This gear sits on a servo motor and turns the waist of a robot arm. All distances run down from the motor's face, which looks downward.

1. Shaft: 19 mm, 35 mm long, with a shoulder at 4 mm. A 6 × 6 × 22 key starts 3 mm from the shaft's end and stands 2.5 mm proud. An M5 thread in the end takes a screw and washer.
2. Mating gear: 102 teeth, module 1.5, 20 degree flanks, its axis 99 mm away. Its teeth lie from 17 to 33 mm.
3. The motor is lowered into place with the gear already fitted, through a 56 mm hole.
4. The room's floor lies 48 mm below the face; gear, washer and screw head must stay clear of it.
5. Torque is 2.4 N m rated and 7.2 N m at peak, both ways, at 3000 rpm, in grease.
6. Yearly need: 400.

Centre distance and mating gear settle the tooth count: 2 × 99 / 1.5 − 102 = 30. The tip diameter is then 48 mm, which passes the 56 mm hole with 4 mm all round.

The teeth are 20 mm wide and run from 16 to 36 mm below the motor's face, so they cover the mating gear with 1 mm over at one end and 3 mm at the other. Above them a plain 32 mm hub, 12 mm long, reaches up to the shaft's shoulder. It is smaller than the tooth roots, so the hob runs out freely. The whole piece is 32 mm long and ends 1 mm past the shaft, so the washer clamps the gear and not the shaft.

At peak the tooth force is 7.2 / 0.0225 = 320 N, which is light. Wear under constant reversing matters more, so I choose 16MnCr5, turned, broached for the key, hobbed and case hardened. The bore is ground afterwards to run true.

CAD program (CadQuery, mm):

```python
"""Pinion. z = 0 is the hub's end on the shaft's shoulder, 4 below the motor's face; +z points down, toward the shaft's end."""

import math
import cadquery as cq

LEAD_IN = 0.6
MODULE = 1.5
PINION_TEETH = 30
BACKLASH = 0.08
PINION_LONG = 32
PINION_WIDE = 20
PINION_HUB = 32
SERVO_SHAFT = 19
KEY = 6


def sin(degrees):
    return math.sin(math.radians(degrees))


def cos(degrees):
    return math.cos(math.radians(degrees))


def bore(d, low, high):
    """A through bore with a lead-in at each end."""
    return [(d / 2 + LEAD_IN, low), (d / 2, low + LEAD_IN), (d / 2, high - LEAD_IN), (d / 2 + LEAD_IN, high)]


def involute_wheel(teeth):
    """The outline of a spur gear with 20 degree flanks and a tooth on +x."""
    pitch = MODULE * teeth / 2
    base, tip, root = pitch * cos(20), pitch + MODULE, pitch - 1.25 * MODULE
    unwound = lambda r: math.degrees(math.tan(math.acos(min(base / r, 1))) - math.acos(min(base / r, 1)))
    half = lambda r: math.degrees((math.pi * MODULE / 2 - BACKLASH) / (2 * pitch)) + unwound(pitch) - unwound(r)
    polar = lambda r, angle: (r * cos(angle), r * sin(angle))
    radii = [root + (tip - root) * k / 5 for k in range(6)]
    outline = cq.Workplane("XY")
    for k in range(teeth):
        at, step = 360 * k / teeth, 360 / teeth
        outline = (
            outline.spline([polar(r, at - half(r)) for r in radii])
            .threePointArc(polar(tip, at), polar(tip, at + half(tip)))
            .spline([polar(r, at + half(r)) for r in reversed(radii)])
            .threePointArc(polar(root, at + step / 2), polar(root, at + step - half(root)))
        )
    return outline.close()


def tip_radius(teeth):
    return MODULE * (teeth + 2) / 2


def keyway(shaft_d, low, high):
    """DIN 6885 keyway of a hub, toward +x."""
    return (
        cq.Workplane("XY", origin=(0, 0, low))
        .box(shaft_d / 2 + KEYWAY, KEY, high - low, centered=(False, True, False))
    )


KEYWAY = 2.8
PINION_STEP = PINION_LONG - PINION_WIDE
PINION_OUTSIDE = [
    (PINION_HUB / 2 - 0.5, 0),
    (PINION_HUB / 2, 0.5),
    (PINION_HUB / 2, PINION_STEP),
    (tip_radius(PINION_TEETH), PINION_STEP),
    (tip_radius(PINION_TEETH), PINION_LONG - 1),
    (tip_radius(PINION_TEETH) - 1, PINION_LONG),
]
PINION_INSIDE = bore(SERVO_SHAFT, 0, PINION_LONG)

pinion = (
    cq.Workplane("XZ")
    .polyline([*PINION_OUTSIDE, *reversed(PINION_INSIDE)])
    .close()
    .revolve(360, (0, 0, 0), (0, 1, 0))
    .intersect(involute_wheel(PINION_TEETH).extrude(PINION_LONG))
    .cut(keyway(SERVO_SHAFT, 0, PINION_LONG))
)

result = pinion
```
